- Protects the motor driver on the side of a drone's winch and helps to cool it.
- Datum: the outer face of the winch's side plate, on the drum's axis; y up.
- Side plate: flat, with M3 threads at (45, 45), (-45, 45) and (0, -56).
- Driver board: 72 × 72, centred on the axis, its outer face 11.6 from the plate. It passes up to 16 A at 52 V during a lift.
- Two leads come in from outside: a 6 mm cable in an M12 gland at (3, 24), whose thread reaches 8 mm inward, and a 3 mm lead in a rubber grommet for a 6 mm hole at (-13, 24).
- IP55, in rain and rotor wash.
- 2,000 a year.

The cap has to keep water out and let heat through, so it is metal. Die casting gives walls, ears and fins in one shot; I use A380 and paint it.

It is 102 mm square and 36 mm deep, with 2.2 mm walls. The gland's thread ends 28 mm from the plate, which leaves about 16 mm over the board for the cable to turn.

The corners are rounded to 34 mm. They still clear the board and leave room for two screw ears outside the wall; the third stands below. None of the cap's screws enters the dry space, and the rim is bedded in liquid gasket.

Fourteen fins, 6 mm high, enlarge the outer surface in the rotor wash. The middle ones stop short, so that gland and grommet sit on flat metal. Both lead holes are cast, and the ears' holes too, so nothing is drilled.

CAD program (build123d, mm):

```python
"""Winch driver cap."""

import math
from build123d import *

WINCH_CAP, WINCH_CAP_R, WINCH_CAP_EARS = 102, 34, [(45, 45), (-45, 45), (0, -56)]
DRIVER_CAP_H = 36
WINCH_GLAND = (3, 24)
LOAD_LEAD = (-13, 24)
CUT = Mode.SUBTRACT
UP = (0, 0, 1)


def tan(degrees):
    return math.tan(math.radians(degrees))


def box(x0, x1, y0, y1, r=0):
    return [(x0, y0, r), (x1, y0, r), (x1, y1, r), (x0, y1, r)]


def rect(w, h, r=0, x=0, y=0):
    return box(x - w / 2, x + w / 2, y - h / 2, y + h / 2, r)


def outline(points, inset=0):
    """A sketch through corners (x, y) or (x, y, radius), drawn inset inside them."""
    if sum(a[0] * b[1] - a[1] * b[0] for a, b in zip(points, points[1:] + points[:1])) < 0:
        points = points[::-1]
    corners = []
    for before, here, after in zip(points[-1:] + points[:-1], points, points[1:] + points[:1]):
        into, out = (Vector(here[:2]) - Vector(before[:2])).normalized(), (Vector(after[:2]) - Vector(here[:2])).normalized()
        turn = math.atan2(into.cross(out).Z, into.dot(out))
        inward = Vector(UP).cross(into + out).normalized()
        tip = Vector(here[:2]) + inward * (inset / math.cos(turn / 2))
        radius = max(here[2] - math.copysign(1, turn) * inset, 0.3) if len(here) > 2 and here[2] else 0
        run = radius * abs(math.tan(turn / 2))
        corners.append([tip - into * run, tip + inward * math.copysign(radius / math.cos(turn / 2) - radius, turn), tip + out * run] if radius else [tip])
    with BuildSketch(mode=Mode.PRIVATE) as sketch:
        with BuildLine():
            for corner, following in zip(corners, corners[1:] + corners[:1]):
                if len(corner) == 3:
                    ThreePointArc(*corner)
                if (following[0] - corner[-1]).length > 1e-6:
                    Line(corner[-1], following[0])
        make_face()
    return sketch.sketch.face()


def level(axis, at):
    """The sketch plane square to an axis; its coordinates are the other two axes in their order."""
    return {"X": Plane.YZ.offset(at), "Y": Plane.XZ.offset(-at), "Z": Plane.XY.offset(at)}[axis]


def pad(outlines, start, stop, draft=0, axis="Z", mode=Mode.ADD, inset=0):
    """Extrudes one outline or several from start to stop; with draft they narrow toward stop."""
    outlines = outlines if isinstance(outlines[0], list) else [outlines]
    way = Vector(*(float(axis == name) for name in "XYZ")) * math.copysign(1, stop - start)
    faces = [level(axis, start) * outline(points, inset) for points in outlines]
    extrude([face if face.normal_at().dot(way) > 0 else -face for face in faces], abs(stop - start), taper=draft, mode=mode)


def rounded_pad(points, start, stop, draft, r, mode=Mode.ADD, inset=0):
    """A pad or pocket whose edges at stop are rounded."""
    with BuildPart(mode=Mode.PRIVATE) as block:
        pad(points, start, stop, draft, inset=inset)
        fillet(block.edges().group_by(Axis.Z)[-1 if stop > start else 0], r)
    add(block.part, mode=mode)


def posts(spots, d, start, stop, draft=0, axis="Z", mode=Mode.ADD):
    """Round bosses or holes from start to stop; with draft they narrow toward stop."""
    way = Vector(*(float(axis == name) for name in "XYZ")) * (stop - start)
    with Locations(*(Plane(level(axis, start).from_local_coords(tuple(spot)), z_dir=way) for spot in spots)):
        if draft:
            Cone(d / 2, d / 2 - way.length * tan(draft), way.length, align=(Align.CENTER, Align.CENTER, Align.MIN), mode=mode)
        else:
            Cylinder(d / 2, way.length, align=(Align.CENTER, Align.CENTER, Align.MIN), mode=mode)


def winch_cap(depth):
    plan = rect(WINCH_CAP, WINCH_CAP, WINCH_CAP_R)
    with BuildPart() as cap:
        rounded_pad(plan, 0, depth, 2, 4)
        posts(WINCH_CAP_EARS, 14, 0, 3, 2)
        rounded_pad(plan, 0, depth - 2.2, 2, 1.8, mode=CUT, inset=2.2)
        posts(WINCH_CAP_EARS, 3.7, 0, 3, 2.5, mode=CUT)
    return cap.part


with BuildPart() as cap:
    add(winch_cap(DRIVER_CAP_H))
    fins = [(x, min(43, 16 + math.sqrt(28 ** 2 - max(abs(x) - 16, 0) ** 2))) for x in range(-39, 40, 6)]
    pad([box(x - 1.2, x + 1.2, -reach, 4 if abs(x) < 20 else reach) for x, reach in fins], DRIVER_CAP_H, DRIVER_CAP_H + 6, 3)
    for place, d in ((WINCH_GLAND, 12.4), (LOAD_LEAD, 6.1)):
        posts([place], d, DRIVER_CAP_H - 3, DRIVER_CAP_H, 2, mode=CUT)

result = cap.part
```
